The landing legs of a drone hang from its arms, and this part joins one leg to one arm. Datum: the arm tube's axis, at the leg's station.

- Arm tube: 36 diameter, thin-walled laminate, with one 3.6 hole in its side at the station. Free length 15 mm either way.
- Leg socket below: flat top, 29 below the axis, held by two M4 screws opposite each other on a 22 mm circle. Their line lies 45 degrees to the tube, to the left on two arms and to the right on the other two.
- The legs are fitted as a finished frame, so this part must be able to shift and turn slightly on the tube until the frame is in, with the socket already screwed on.
- Load when the towed line snags: up to 160 N down and 29 N sideways at the leg socket.
- Same part on all four arms; 400 a year.

The awkward demand is tightening on the tube after the socket is screwed on. A clamp split in the middle of its foot would be bridged by the socket and couldn't close. So the 1.5 mm slit lies beside the foot, 12 mm off centre, and the underside of the small jaw beyond it slopes up, by 1.5 mm at its outer edge, clear of the socket. One M4 screw draws the jaw in.

The bore is 36.2 mm, and its 28 mm length spreads the grip on the thin tube. A 3 mm set screw in the side enters the tube's 3.6 mm hole, which places the collar but lets it float 0.3 mm either way.

Four M4 threads in the foot, 7.5 mm deep on the 22 mm circle, serve both directions of the socket, so one part fits all arms. It is milled from 6061-T6 and anodised black.

CAD program (build123d, mm):

```python
"""Leg collar."""

import math
from build123d import *

PITCH = {2.5: 0.45, 3: 0.5, 4: 0.7, 6: 1.0}
CLEAR = {2.5: 2.9, 3: 3.4, 4: 4.5, 6: 6.6}
TUBE_SEAT = 36.2
SOCKET_D = 41
LCOLLAR_L = 28
LCOLLAR_FOOT = -29
LCOLLAR_W = 26
LCOLLAR_SCREW_Z = -24
LCOLLAR_SLIT_Y, LCOLLAR_SLIT, LCOLLAR_JAW_Y, LCOLLAR_JAW_RISE = 12, 1.5, 18, 1.5  # the slit is beside the foot, so the socket doesn't lock it
LOCATOR = (3, 4)
SOCKET_PITCH = 22
MIN_Z, MAX_Z = (Align.CENTER, Align.CENTER, Align.MIN), (Align.CENTER, Align.CENTER, Align.MAX)


def sin(degrees):
    return math.sin(math.radians(degrees))


def cos(degrees):
    return math.cos(math.radians(degrees))


def polar(radius, degrees, across=0):
    return radius * cos(degrees) - across * sin(degrees), radius * sin(degrees) + across * cos(degrees)


def half_section(points, axis=Axis.Z):
    """The face to revolve about the axis, from (radius, place along the axis) corners."""
    corners = [(r, 0, a) if axis == Axis.Z else (a, r, 0) for r, a in points]
    return Face(Wire.make_polygon(corners))


def turned(points, axis=Axis.Z):
    return Solid.revolve(half_section(points, axis), 360, axis)


def tapped_hole(d, depth):
    """A blind thread down from z = 0, drilled two pitches deeper."""
    core, drilled = (d - PITCH[d]) / 2, depth + 2 * PITCH[d]
    return turned([(0, 0), (d / 2, 0), (d / 2, -depth), (core, -depth), (core, -drilled), (0, -drilled)])


LCOLLAR_HOLES = [polar(SOCKET_PITCH / 2, a) for a in (45, 135, 225, 315)]


def leg_collar_outline():
    with BuildSketch() as sketch:
        Circle(SOCKET_D / 2)
        Polygon((-LCOLLAR_W / 2, 0), (-LCOLLAR_W / 2, LCOLLAR_FOOT), (LCOLLAR_SLIT_Y, LCOLLAR_FOOT), (LCOLLAR_JAW_Y, LCOLLAR_FOOT + LCOLLAR_JAW_RISE), (LCOLLAR_JAW_Y, 0), align=None)
        fillet([v for v in sketch.vertices() if LCOLLAR_SCREW_Z < v.Y < -1], 7)
        Circle(TUBE_SEAT / 2, mode=Mode.SUBTRACT)
    return sketch.sketch


with BuildPart() as part:
    extrude(Plane.YZ * leg_collar_outline(), LCOLLAR_L / 2, both=True)
    chamfer([e for e in part.edges().filter_by(GeomType.CIRCLE) if abs(e.radius - TUBE_SEAT / 2) < 0.01], 0.3)
    with Locations((0, LCOLLAR_SLIT_Y + LCOLLAR_SLIT / 2)):
        Box(2 * LCOLLAR_L, LCOLLAR_SLIT, SOCKET_D, align=MAX_Z, mode=Mode.SUBTRACT)
    with Locations(Plane((0, LCOLLAR_SLIT_Y, LCOLLAR_SCREW_Z), z_dir=(0, 1, 0))):
        Cylinder(CLEAR[4] / 2, LCOLLAR_W, align=MIN_Z, mode=Mode.SUBTRACT)
        add(tapped_hole(4, LCOLLAR_SLIT_Y), mode=Mode.SUBTRACT)
    with Locations(Plane.XZ):
        Cylinder(LOCATOR[0] / 2, SOCKET_D, align=MIN_Z, mode=Mode.SUBTRACT)
    with Locations(*[Plane((x, y, LCOLLAR_FOOT), z_dir=(0, 0, -1)) for x, y in LCOLLAR_HOLES]):
        add(tapped_hole(4, 7.5), mode=Mode.SUBTRACT)

result = part.part
```
